A rigid tube hangs from a swivel and carries a hook and handle. This is its upper length. Heights count down from its top end.

- Top: joined to a flat round flange with a 30 mm hole. Bottom: joined to a flat plate with a 42 mm square hole at 1,069 mm.
- Load: 65 kg and the lower gear hang from it, and an operator pulls sideways with 80 N at a hook 1,856 mm down.
- A 6 mm cable comes down inside from the flange. It twists 275° each way and must leave through the front near 990 mm in an easy bend.
- A 4.5 mm sensor cable enters the front at 105 mm, 8 mm right of centre, and runs down inside and out at the bottom to the load cell above the hook.
- Two box brackets are joined to the front at 75 and 295 mm.
- Cable clips with M6 screws: front, 12 mm left of centre, at 570 and 780 mm; right side, 12 mm forward, at 595 and 750 mm.
- 150 a year, painted.

The sideways pull sets the section, as it bends the tube by 80 × 1.856 = 148 Nm at the top. Square hollow section gives flat faces for clips and cable ways. At 50 × 50 × 2.5 mm in S355, the weakest place is the cable hole near the top, and the section left there sees under 40 MPa. The hole's edge sees about three times the plain wall's stress of under 30 MPa, so up to some 90 MPa, still far below the yield point of 355 MPa.

The tube is sawn to 1,069.4 mm. Its 45 mm bore leaves the cable free to twist over almost a metre before it comes out. The clips' nuts and screw ends stand 12 mm into the bore, but leave about 26 mm clear round the axis for the 6 mm cable. The way out is a slot 100 mm long and 20 mm wide, so the cable can lean out gradually and swing a little as it twists. The sensor cable has a 20 mm hole. Both openings take rubber grommets.

A 2.5 mm wall is too thin for M6 threads, so each clip gets a 9 mm hole for a blind rivet nut. The sawn ends are broken by 0.3 mm.

CAD program (build123d, mm):

```python
"""Upper tube. Its top end is z = 0 and its front faces -y; the heights among the constants count from a level 279.6 above that end."""

from build123d import *

EDGE_BREAK = 0.3  # on the outer edges of the sawn ends
NUT_HOLE = 9
DISC_T = 5.6
SWIVEL_DISC_Z = -250
GROMMET_HOLE = 20
TOOL_FLANGE_T = 12
TOOL_FACE = SWIVEL_DISC_Z - DISC_T - TOOL_FLANGE_T
UPPER_TUBE, UPPER_WALL, STEP_T = 50, 2.5, 6
LOWER_L = 520
FOOT_Z = -1875
UPPER_TOP = TOOL_FACE - TOOL_FLANGE_T
UPPER_L = UPPER_TOP - FOOT_Z - LOWER_L - STEP_T
FRONT_CLIPS, SIDE_CLIPS, TUBE_CLIP_OFFSET = (-850, -1060), (-875, -1030), -12
CABLE_SLOT_Z, CABLE_SLOT = -1270, (100, 20)
CONTROL_BOX_Z = -465
CELL_ENTRY = (8, 80)
X, Y, Z = Vector(1, 0, 0), Vector(0, 1, 0), Vector(0, 0, 1)
CUT = Mode.SUBTRACT


def frame(origin=(0, 0, 0), z=Z, x=None):
    """A place with its own z and x."""
    return Location(Plane(origin, x_dir=x or (Y if abs(z.X) > 0.9 else X), z_dir=z))


def slab(width, height, z0, z1, radius=0, at=(0, 0), mode=Mode.ADD):
    """A rectangle with rounded corners, extruded from z0 to z1."""
    with BuildSketch(Plane((*at, z0))) as sketch:
        RectangleRounded(width, height, radius) if radius else Rectangle(width, height)
    extrude(sketch.sketch, z1 - z0, mode=mode)


def boss(diameter, start, way, length, mode=Mode.ADD):
    with Locations(frame(start, way)):
        Cylinder(diameter / 2, length, align=(Align.CENTER, Align.CENTER, Align.MIN), mode=mode)


def bore(diameter, start, way, depth):
    boss(diameter, start, way, depth, CUT)


def box_tube(width, height, wall, z0, z1):
    """EN 10219 hollow section along z; the sawn ends are broken by hand."""
    slab(width, height, z0, z1, 2 * wall)
    chamfer(edges().filter_by(Plane.XY), EDGE_BREAK)
    slab(width - 2 * wall, height - 2 * wall, z0, z1, wall, mode=CUT)


with BuildPart() as p:
    box_tube(UPPER_TUBE, UPPER_TUBE, UPPER_WALL, -UPPER_L, 0)
    with BuildSketch(Plane((0, -UPPER_TUBE / 2, CABLE_SLOT_Z - UPPER_TOP), x_dir=Z, z_dir=Y)):
        SlotOverall(*CABLE_SLOT)
    extrude(amount=UPPER_WALL, mode=CUT)
    bore(GROMMET_HOLE, (CELL_ENTRY[0], -UPPER_TUBE / 2, CONTROL_BOX_Z + CELL_ENTRY[1] - UPPER_TOP), Y, UPPER_WALL)  # load cell's cable
    for front, side in zip(FRONT_CLIPS, SIDE_CLIPS):
        bore(NUT_HOLE, (TUBE_CLIP_OFFSET, -UPPER_TUBE / 2, front - UPPER_TOP), Y, UPPER_WALL)
        bore(NUT_HOLE, (UPPER_TUBE / 2, TUBE_CLIP_OFFSET, side - UPPER_TOP), -X, UPPER_WALL)

result = p.part
```
